A loose carbon tube, 35 mm outside and 31 inside, joins a UAV's two wings and must stay near the middle without knocking on anything hard. At each end it faces a plywood stop, a strip 12 mm wide across the end of its sleeve, whose bore is 35.2 mm; the gap there is 4.4 mm, but cut lengths can take 4 mm out of the two gaps together. Fill each gap with something that gives way and stays put when the tube is drawn out. There are two per aircraft, 120 a year.

Machining every length closely enough to remove the gap would be wasted work, so a soft pad takes up the scatter. It is a plain disc of foam, 4 mm thick, cut from sheet by laser and glued to the stop, where it remains when the wing comes off.

With nominal lengths the tube has 0.4 mm of room at each end. In the worst case 4.4 - 2 = 2.4 mm remain, and each pad is squeezed by 40 %, which foam takes without holding the wings apart.

The diameter is 34.4 mm. That goes into the 35.2 mm sleeve with 0.4 mm all round, yet still covers most of the tube's end ring, between 31 and 35 mm. A smaller disc, under 31 mm, would slip inside the tube and do nothing. The stop backs the pad only where its 12 mm strip crosses that ring, on two opposite sides and about a quarter of the way round in all; it is there that the foam is squeezed and keeps the tube off the wood.

The part in OpenSCAD (millimetres):

```openscad
// Main joiner pad.

$fn = 192;

PAD_T = 4;
JOINER_D = 35;  // diameter

cylinder(d = JOINER_D - 0.6, h = PAD_T);
```
